Clear plastic trays 370 mm wide ride on a belt into a machine, up to 12 mm off centre, and must be within 3 mm when a gripper takes them. This part steers them from the left. The datum is the top outer edge of the conveyor's left rail, where it enters the machine; the belt's centre is 195 mm to the right. The tray's lowest rim runs 18 to 21 mm above the rail's top, and the next one starts at 34 mm. The tray stops with its rear end 145 mm in and its front end 455 mm in. The rail's outer face has a slot for M5 nuts 22.5 mm below its top. A guard post stands 15 mm from that face. Trays weigh up to 2 kg and must not be scratched. Thirty a year.

The tray rubs along this piece on every pass, so I mill it from acetal, which slides well and is kind to clear plastic. At 30 a year a mould would never pay.

Its wall ends up 186.5 mm from the belt's centre, 1.5 mm from a centred tray. At the entry it starts 15 mm further out and closes in over 145 mm. That is a slope of 6°, shallow enough for a tray to slide along and not jam. The straight part runs on to 385 mm, beside the stopped tray. The wall is 24 mm high, so it meets the lowest rim and stays 10 mm below the next.

The guide's outer side stands 12 mm out from the rail, 3 mm clear of the guard post. From there a lip hangs 35 mm down the rail's outer face. Three M5 screws at 90, 210 and 330 mm hold it in the slot. The first 75 mm have no lip.

CAD program (FreeCAD, mm):

```python
"""Left tray guide."""

import FreeCAD as App
import Part
from FreeCAD import Vector

RIGHT = Vector(1, 0, 0)
CLEAR = {3: 3.4, 4: 4.5, 5: 5.5, 6: 6.6, 8: 9, 10: 11, 12: 13.5}
P = 45
TRAY_SIZE = (370, 310)
TRAY_PLAY = 1.5
BETWEEN_RAILS = 300
TRAY_GUIDE_L, TRAY_GUIDE_H, TRAY_GUIDE_FLARE, TRAY_GUIDE_LIP, TRAY_GUIDE_SCREWS = 385, 24, (15, 145), (12, 35), (90, 210, 330)  # inside the guard


def block(xs, ys, zs):
    return Part.makeBox(*(abs(b - a) for a, b in (xs, ys, zs)), Vector(min(xs), min(ys), min(zs)))


def drilled(shape, points, way, d, depth):
    return shape.cut([Part.makeCylinder(d / 2, depth, p, -way) for p in points])


side = -1

inner, (flare, flare_l), (lip, drop) = TRAY_SIZE[0] / 2 + TRAY_PLAY - BETWEEN_RAILS / 2 - P, TRAY_GUIDE_FLARE, TRAY_GUIDE_LIP
corners = [(inner + flare, 0), (lip, 0), (lip, TRAY_GUIDE_L), (inner, TRAY_GUIDE_L), (inner, flare_l)]
outline = Part.makePolygon([Vector(x, y, -drop) for x, y in corners + corners[:1]])
part = Part.Face(outline).extrude(Vector(0, 0, drop + TRAY_GUIDE_H))
part = part.cut(block((inner, 0), (0, TRAY_GUIDE_L), (-drop, 0)))
part = part.cut(block((0, lip), (0, TRAY_GUIDE_SCREWS[0] - 15), (-drop, 0)))
part = part.removeSplitter()
part = drilled(part, [Vector(lip, y, -P / 2) for y in TRAY_GUIDE_SCREWS], RIGHT, CLEAR[5], lip)
if side < 0:
    part = part.mirror(Vector(0, 0, 0), RIGHT)

result = part
Part.show(result)
```
